- Job: carries the turning post of a cantilever umbrella on its welded base frame.
- Datum: the post's axis; X points to the front of the base.
- Above: a round steel flange, 144 mm across, with four 10.5 mm holes on a 48 mm radius, at 45° to X. M10 bolts come down through it.
- Below: the frame's spine, 40 mm wide, centred on X. Two cross bars meet it at right angles, from X = -69 to -44 mm.
- In front: the frame's rim, its inner face at X = 91 mm.
- Behind X = -69 mm, ballast slabs are lifted in and out; keep clear.
- The frame's spine and cross bars are 6061-T6 aluminium, its rim 5052. The frame is welded and powder coated.
- Load: 860 Nm of bending from any side.
- Outdoors, in rain. 1,200 a year.

The post's 860 Nm has to pass from four bolts into a thin-walled frame. In the worst direction two opposite bolts, 96 mm apart, take nearly all of it: 860 Nm / 0.096 m = 9 kN.

I make the pad from 15 mm 6061-T6 plate, which welds to the spine and the rim. Over 15 mm of M10 thread, with half of the cylinder counted as metal, 9 kN gives 38 MPa in shear. That suits plate softened by welding.

The blank is a plain laser-cut rectangle, 160 x 130 mm. It runs from the edge of the slab bay to the rim, so the slabs still lift out. The flange overhangs it slightly at the sides, but the bolts sit 31 mm inside the edge.

The holes go right through. They lie 9 mm outside the spine and 5 mm in front of the cross bars, so bolt ends can stand out below. They are drilled and tapped after welding, when the frame has finished moving, and masked for the coat.

CAD program (CadQuery, mm):

```python
"""Mast pad."""

import cadquery as cq

BACK = -605
NOSE = 100
BAY = 506
RIM_T, INSET = 4, 5  # frame inside the cover
BAR_W = 25
PLATE_T = 15
PAD_W = 130
BAY_BACK = BACK + INSET + BAR_W
BAY_FRONT = BAY_BACK + BAY
RIM_X = NOSE - INSET - RIM_T
BOLT_R = 48

result = (
    cq.Workplane("XY", origin=(BAY_FRONT, 0, 0))
    .box(RIM_X - BAY_FRONT, PAD_W, PLATE_T, centered=(False, True, False))
    .faces(">Z")
    .workplane(origin=(0, 0, 0))
    .polarArray(BOLT_R, 45, 360, 4)
    .hole(10)  # M10
)
```
